Rear shell of an egg-shaped toy remote, 200,000 a year, for falls from 0.8 m. From the seam (y to the tip, z to the front) it meets a front shell 57 x 43 mm, whose tip is at y 32.5, and clamps a 1 mm board, underside at z 1.6, against posts for 1.7 x 7 mm screws at x ±11, y 14.5 and x 0, y -17.3; it holds half of a 5 mm lamp at the tip and three button cells, 11.6 x 5.4 mm, in a row along y about y 2.2, z -5.7, with a sprung contact strip 6.6 mm wide at each end. A cover 15 x 29.5 x 1.3 mm, centred at y 3.5, lies flush in the flat back at z -13, with a 5 mm hook at its lower end and, at y 15.3, a boss 5.5 mm across up to z -10.4 for a waisted screw 1.7 x 10 mm, which is seated at z -11.5 and has a 5.2 mm waist and a 1.4 mm point. A lever's runner, 1.8 wide and 2 high from z -0.6, slides 3 mm along y at x -15.8; the lever itself, 3 mm square about z 3.3, leaves at y -6 through a notch in the front shell that is open to the seam.

The shell is all seats and walls, so it is moulded in ABS, 2.2 mm thick for falls.

The cell bay is 12 mm wide and 16.5 mm long, 0.3 mm more than the row. Its end walls stop the cells in a fall, and niches 7.2 mm wide behind them let the contact strips give way. Three posts rise to z 1.6 under the board, with screw seats at z 0.3. The screws pass 2.3 mm of post and board and keep 4.7 mm for the front shell.

A 1.2 mm lip lines up the seam. Two ribs, 6 mm apart, have 2 mm notches for the lever's runner, so the finger's inward push ends in the shell and not in the switch.

The lamp is held only sideways, which misses the brief. Its flange, from y 27 to 28, stands 1.6 mm behind the wall, so in a fall on the blunt end, or when a child pulls at the lamp, only its soldered legs keep it back. A half collar 1.2 mm thick must be added round the bore, from the wall back to y 28.1, to stop the flange. Inward, the board's edge at y 26.7 stops it.

The cover lies in a recess with 0.15 mm all round, and a window takes its hook. Its screw post is bored clear for the first 4 mm, so the thread lets go before it is drawn against the cover.

The part in CadQuery (millimetres):

```python
"""Egg back."""

import math
import cadquery as cq

WALL = 1.2
DRAFT = 0.75
SHUT_OFF = 4  # the lean of an edge along which a mould's halves shut on each other
PILOT_D, CLEAR_D, WELL_D = 1.3, 1.9, 3.6
BOSS_D, WELL_BOSS_D = 3.6, 5.5
BOARD_T = 1
EGG_R, EGG_BLUNT, EGG_TIP, EGG_BACK, EGG_WALL = 21.1, 24.5, 32.5, 17, 2.2
EGG_TAPER = 0.13  # how much slimmer it is toward the tip
EGG_FLAT = -13  # the back is flat
EGG_LIP = 1.2
EGG_SCREWS = [(-11, 14.5), (11, 14.5), (0, -17.3)]
REMOTE_BOARD_Z, EGG_SEAT = 1.6, 0.3
EMITTER_Y = 27
CHANNEL, CHANNEL_AT, CHANNEL_STEP = (2.6, 9.7, 1.4), (-13.3, -6), 1.5  # three-position switch PCM13
LEVER, LEVER_X, LEVER_PLAY = (5.7, 3, 3), CHANNEL_AT[0] - CHANNEL[0] / 2 - 0.3, 0.2
RUNNER, RUNNER_FORKS, FORK_PRONG = (1.8, 2), (0, 6), 1.4  # section of the lever's runner under the board, and the two forks that guide it
BUTTON_H = 5.4
BAY, BAY_Y, BAY_FLOOR = (12, 16.5), 2.2, 0.2  # its end walls take the cells in a fall
NICHES = (7.2, 20.6)  # the contacts give way into these
COVER, COVER_Y, COVER_T, COVER_SCREW_Y = (15, 29.5), 3.5, 1.3, 15.3
COVER_BOSS = EGG_FLAT + 2.6
COVER_PILOT = 9.6
COVER_RUN_OUT = 4  # the boss is bored clear this deep, so that the thread lets go before it meets the cover
CONTACT_T = 0.12
CONTACT_LEAN, CONTACT_BACK, CONTACT_LEGS = 5, 50, (3.4, 6, 2.2)  # as it sits


def toward(start, distance, angle):
    return (start[0] + distance * math.cos(math.radians(angle)), start[1] + distance * math.sin(math.radians(angle)))


REMOTE_BOARD_TOP = REMOTE_BOARD_Z + BOARD_T
CHANNEL_Z = REMOTE_BOARD_TOP + CHANNEL[2] / 2
RUNNER_Z = REMOTE_BOARD_Z - LEVER_PLAY - RUNNER[1]  # its underside


def post(at, d, length, way=(0, 0, 1), draft=DRAFT):
    """A round boss or core pin that is d across at its free end and widens toward its root."""
    if not draft:
        return cq.Workplane(obj=cq.Solid.makeCylinder(d / 2, length, cq.Vector(*at), cq.Vector(*way)))
    root = d / 2 + length * math.tan(math.radians(draft))
    return cq.Workplane(obj=cq.Solid.makeCone(d / 2, root, length, cq.Vector(*at), cq.Vector(*way)))


def rib(at, size, length, draft=DRAFT):
    """The same with a rectangular end, from `at` downward."""
    more = 2 * length * math.tan(math.radians(draft))
    return (
        cq.Workplane(cq.Plane(at, (1, 0, 0), (0, 0, -1)))
        .rect(*size)
        .workplane(offset=length)
        .rect(size[0] + more, size[1] + more)
        .loft(ruled=True)
    )


def screw_well(x, y, seat, depth):
    """The well for a screw that is driven upward against its seat, with the hole through the floor."""
    return post((x, y, seat), WELL_D, depth, (0, 0, -1)).union(post((x, y, seat - 0.5), CLEAR_D, 3.2, draft=0))


def pilot(x, y, z, depth):
    """A tapping screw's hole from z upward."""
    return post((x, y, z + depth), PILOT_D - 0.01 * depth, depth + 0.5, (0, 0, -1), 0.6)


def egg_plan(by, z, share=1.0):
    """The egg's outline, less `by` all round."""
    points = []
    for k in range(12):
        along, across = -math.cos(math.pi * k / 6), math.sin(math.pi * k / 6)
        reach = (EGG_TIP + EGG_BLUNT) / 2 - by
        points.append(cq.Vector((EGG_R - by) * across * (1 - EGG_TAPER * along) * share, (reach * along + (EGG_TIP - EGG_BLUNT) / 2) * share, z))
    return cq.Wire.assembleEdges([cq.Edge.makeSpline(points, periodic=True, parameters=list(range(13)))])


def egg_ring(outer, inner, z, height):
    """A band along the egg's outline, between two distances from it."""
    return cq.Workplane(obj=cq.Solid.extrudeLinear(egg_plan(outer, z), [egg_plan(inner, z)], cq.Vector(0, 0, height)))


def egg_back(by=0.0):
    """The back: the outline shrinks as on a flattened egg; `by` takes a wall off it."""
    depth = EGG_BACK - by
    last = math.asin((-EGG_FLAT - by) / depth)
    turns = [last * k / 6 for k in range(7)]
    return cq.Workplane(obj=cq.Solid.makeLoft([egg_plan(by, -depth * math.sin(turn), math.cos(turn) * (1 - 0.01 * math.sin(turn))) for turn in turns]))


def emitter_seat():
    """The bore for a 5 mm lamp between the shells. Its flange stands free behind the wall, where the wider cut meets no plastic."""
    return post((0, EMITTER_Y, 0), 5.2, 8, (0, 1, 0), 0).union(post((0, EMITTER_Y - 0.5, 0), 6.1, 1.6, (0, 1, 0), 0))


def lever_notch(grow=0.0):
    top = CHANNEL_Z + LEVER[2] / 2 + LEVER_PLAY + grow
    return rib((-EGG_R + 1, CHANNEL_AT[1], top), (10, LEVER[1] + 2 * (CHANNEL_STEP + LEVER_PLAY + grow)), 6, draft=SHUT_OFF)


def lever_forks():
    """Two ribs on the back's wall, each with a notch and a lead-in for the lever's runner."""
    middle, half, lead_in, length = LEVER_X - RUNNER[0] / 2, (RUNNER[0] + LEVER_PLAY) / 2, 0.4, 8
    first, second = (rib((middle + half + FORK_PRONG - length / 2, CHANNEL_AT[1] + y, EGG_LIP), (length, WALL), 12) for y in RUNNER_FORKS)
    inside = egg_back(EGG_WALL / 2).union(
        cq.Workplane(obj=cq.Solid.extrudeLinear(egg_plan(EGG_WALL - 0.3, -0.1), [], cq.Vector(0, 0, 2 * EGG_LIP)))
    )
    cheek = [(half, RUNNER_Z - LEVER_PLAY), (half, EGG_LIP - lead_in), (half + lead_in, EGG_LIP + lead_in)]
    notch = (
        cq.Workplane("XZ")
        .polyline([(middle + x, z) for x, z in cheek] + [(middle - x, z) for x, z in reversed(cheek)])
        .close()
        .extrude(EGG_R, both=True)
    )
    return first.union(second).intersect(inside).cut(notch)


def cell_room(z, length, wall=0.0):
    """The bay with its niches, from z toward the back."""
    bay, niches = (rib((0, BAY_Y, z), (size[0] + 2 * wall, size[1] + 2 * wall), length) for size in (BAY, NICHES))
    return bay.union(niches)


def contact_line():
    """The strip's middle line as y and z, from its tail in the board: straight, leaning on the cells, and back again as a lead-in."""
    points = [(0, 0), (0, -CONTACT_LEGS[0])]
    points.append(toward(points[-1], CONTACT_LEGS[1], CONTACT_LEAN - 90))
    points.append(toward(points[-1], CONTACT_LEGS[2], CONTACT_LEAN - CONTACT_BACK - 90))
    return points


CONTACT_REACH = 1.5 * BUTTON_H + contact_line()[2][0] - CONTACT_T / 3  # from the middle of the bay to each tail

down, ledge, cover_end = (0, 0, -1), EGG_FLAT + COVER_T, COVER_Y - COVER[1] / 2

shell = egg_back().cut(egg_back(EGG_WALL))
shell = shell.union(egg_ring(EGG_WALL / 2 + 0.15, EGG_WALL - 0.05, 0, EGG_LIP))  # lip
shell = shell.cut(cq.Workplane(origin=(0, EGG_TIP, 0)).box(7, 8, 2, centered=(True, True, False)))

fittings = (
    cell_room(0, 13, WALL)
    .union(post((0, COVER_SCREW_Y, 0), BOSS_D + 0.4, -COVER_BOSS, down))
    .union(post((0, COVER_SCREW_Y, COVER_BOSS + 1.2), WELL_BOSS_D + 2.4, 3, down))
)
for x, y in EGG_SCREWS:
    fittings = fittings.union(post((x, y, 0), WELL_BOSS_D, 14, down))
cover_frame = (
    cq.Workplane(origin=(0, COVER_Y + 0.7, EGG_FLAT))
    .rect(COVER[0] + 2, COVER[1] + 0.6)
    .extrude(COVER_T + 1.2)
    .edges("|Z")
    .fillet(4)
)
shell = shell.union(fittings.union(cover_frame).intersect(egg_back(EGG_WALL / 2)))

for x, y in EGG_SCREWS:
    shell = shell.union(post((x, y, REMOTE_BOARD_Z), WELL_BOSS_D - 0.05, REMOTE_BOARD_Z + 0.1, down))
shell = shell.union(cell_room(BAY_FLOOR + 1, 1.3, WALL - 0.025))

# a saddle fills the notch under the channel lever, which is thus guided on both sides
saddle = egg_ring(0.2, EGG_WALL - 0.05, -0.1, CHANNEL_Z - LEVER[2] / 2 - LEVER_PLAY + 0.1)
shell = shell.union(saddle.intersect(lever_notch(-LEVER_PLAY)))
shell = shell.union(lever_forks())

cover_recess = (
    cq.Workplane(origin=(0, COVER_Y, ledge))
    .rect(COVER[0] + 0.3, COVER[1] + 0.3)
    .extrude(-3)
    .edges("|Z")
    .fillet(3.6)
)
shell = shell.cut(cover_recess)
# room for the cover's boss
shell = shell.cut(
    cq.Workplane(origin=(0, COVER_SCREW_Y - 2, COVER_BOSS))
    .slot2D(4 + WELL_BOSS_D + 0.4, WELL_BOSS_D + 0.4, 90)
    .extrude(-2)
)
shell = shell.cut(cell_room(BAY_FLOOR, 14))

back = CONTACT_REACH + CONTACT_T / 2 + 0.02
for way in (1, -1):  # a window leads each contact in, and its outer edge backs the strip
    corners = [(back - 2, -1), (back, -1), (back, 0.4), (back + 0.6, 1.3), (back - 2, 1.3)]
    shell = shell.cut(
        cq.Workplane("YZ")
        .polyline([(BAY_Y + way * y, BAY_FLOOR + z) for y, z in corners])
        .close()
        .extrude(NICHES[0] / 2, both=True)
    )

# window for the cover's hook
shell = shell.cut(cq.Workplane(origin=(0, cover_end - 0.15, ledge - 1)).box(5.4, 2.1, 3.4, centered=(True, False, False)))
shell = shell.cut(pilot(0, COVER_SCREW_Y, COVER_BOSS + COVER_RUN_OUT, COVER_PILOT - COVER_RUN_OUT))
shell = shell.cut(emitter_seat())
shell = shell.cut(post((0, COVER_SCREW_Y, COVER_BOSS + COVER_RUN_OUT), CLEAR_D, COVER_RUN_OUT + 0.5, down))
for x, y in EGG_SCREWS:
    shell = shell.cut(screw_well(x, y, EGG_SEAT, 15))

result = shell
```
